- Back stop for a 75 to 76.2 mm microscope slide, and carrier of the two fingers that grip it. It slides sideways along an arm.
- Datum: the slide's right end, the arm's front face and top. Distances run left and down.
- Slide: back edge 3.5 mm in front of the arm; 1 to 1.2 mm thick, on a plate 10.2 mm down.
- All M2 screws lie 4.4 mm down. Fixed finger: 4.7 and -0.1 mm. Pivot bracket: 66.6 and 74.2 mm.
- Slider behind: 3.6 mm threaded collars, 0.7 mm proud, at 27.8 and 59.2 mm.
- Drive follower: 3.4 mm high with 1.1 mm corner radii, from 38.7 to 56.5 mm, 0.7 mm proud; screws at 41.1 and 45.9 mm.
- Rule on top, flush with the arm: M1.6 screws at 0.1 and 66.9 mm, 1.75 mm in front of the arm's face.
- A knob limits it at 87.5 mm.
- Load: 30 N backwards at 96.5 mm, through the bracket.
- Ethanol wipes; low mass; 1,500 a year.

The slide's back edge and the arm's face are 3.5 mm apart, so the bar is 3.5 mm thick and its plain front face is the stop. It is 9.8 mm high. The top lies level with the arm, where the rule is read, and the bottom clears the plate by 0.4 mm, which still catches 0.6 mm of a 1 mm slide.

At 90.6 mm long it carries a finger beyond each end of the slide and stops 0.4 mm short of the knob.

The follower sits in a pocket 0.7 mm deep with 0.05 mm of play all round, which locates the bar. The slider's collars get looser 3.8 mm seats, so they do not fight the pocket. The four screws into slider and follower have counterbores in front.

The 30 N load acts 37.3 mm from the left slider screw: 1,120 N mm. Counting only the 5.5 mm of full-thickness height beside the counterbore, that is 100 MPa. Milled 6061-T6 takes it and stays light. Left bare, it stands up to ethanol wipes.

The part in CadQuery (millimetres):

```python
"""X bar.

x = 0 lies 38.5 mm left of the slide's right end, and x runs right.
y = 0 is the arm's front face, with the bar at -y; z = 0 is the arm's top.
STAGE, DECK and WAY_Z are heights over the plate's underside.
"""

import cadquery as cq

CORNER_R = 1.1  # milled corners
M1_6, M2 = 1.6, 2
PITCH = {M1_6: 0.35}
CLEARANCE = {M2: 2.4}  # ISO 273 holes
HEAD_SEAT = {M2: 4.3}
SMALL_TAP = 2.5
TAP_ROOM = 1.6
STAGE = 5.5
DECK = STAGE + 10.2
WAY_Z = DECK - 4.4
BAR_X0, BAR_X1, BAR_T, BAR_H, BAR_R = -48.6, 42, 3.5, 9.8, 0.6
SLIDER_X, BAR_SEAT = -5, 1.2
SLIDER_HOLES, NUT_HOLES = (-15.7, 15.7), (-2.4, 2.4)
SUNK = 0.7
COLLAR_SEAT = (3.8, 0.9)
NUT_ENDS = (-13, 4.8)
NUT_W = 3.4
WINDOW_PLAY = 0.05
X_SCALE_X = 5
X_SCALE_HOLES = [(x, -BAR_T / 2) for x in (-33.4, 33.4)]
FINGER_SCREWS = (33.8, 38.6)
PIVOT_X = -45.3
BRACKET_HOLES = (9.6, 17.2)

BAR_SLIDER_HOLES = [(SLIDER_X + x, WAY_Z - DECK) for x in SLIDER_HOLES]
BAR_NUT_HOLES = [(SLIDER_X + x, WAY_Z - DECK) for x in NUT_HOLES]
BAR_FINGER_HOLES = [(x, WAY_Z - DECK) for x in (*FINGER_SCREWS, *(PIVOT_X + x for x in BRACKET_HOLES))]
BAR_SCALE_HOLES = [(X_SCALE_X + x, y) for x, y in X_SCALE_HOLES]

nut_pocket = (
    cq.Workplane("XZ")
    .center(SLIDER_X + sum(NUT_ENDS) / 2, WAY_Z - DECK)
    .rect(NUT_ENDS[1] - NUT_ENDS[0] + 2 * WINDOW_PLAY, NUT_W + 2 * WINDOW_PLAY)
    .extrude(SUNK)
    .edges("|Y")
    .fillet(CORNER_R + WINDOW_PLAY)
)

bar = (
    cq.Workplane("XZ")
    .center((BAR_X0 + BAR_X1) / 2, -BAR_H / 2)
    .rect(BAR_X1 - BAR_X0, BAR_H)
    .extrude(BAR_T)
    .edges("|Y")
    .fillet(BAR_R)
    .cut(nut_pocket)
)

# collar seats
bar = (
    bar.copyWorkplane(cq.Workplane("XZ"))
    .pushPoints(BAR_SLIDER_HOLES)
    .circle(COLLAR_SEAT[0] / 2)
    .cutBlind(COLLAR_SEAT[1])
)

# screw holes, from the front
bar = (
    bar.copyWorkplane(cq.Workplane("XZ", origin=(0, -BAR_T, 0)))
    .pushPoints(BAR_SLIDER_HOLES + BAR_NUT_HOLES)
    .cboreHole(CLEARANCE[M2], HEAD_SEAT[M2], BAR_SEAT)
    .pushPoints(BAR_FINGER_HOLES)
    .hole(M2)
)

# blind tapped holes for the scale, each with its tap drill
bar = (
    bar.copyWorkplane(cq.Workplane("XY"))
    .pushPoints(BAR_SCALE_HOLES)
    .hole(M1_6, SMALL_TAP)
    .pushPoints(BAR_SCALE_HOLES)
    .hole(M1_6 - PITCH[M1_6], SMALL_TAP + TAP_ROOM * PITCH[M1_6])
)

result = bar
```
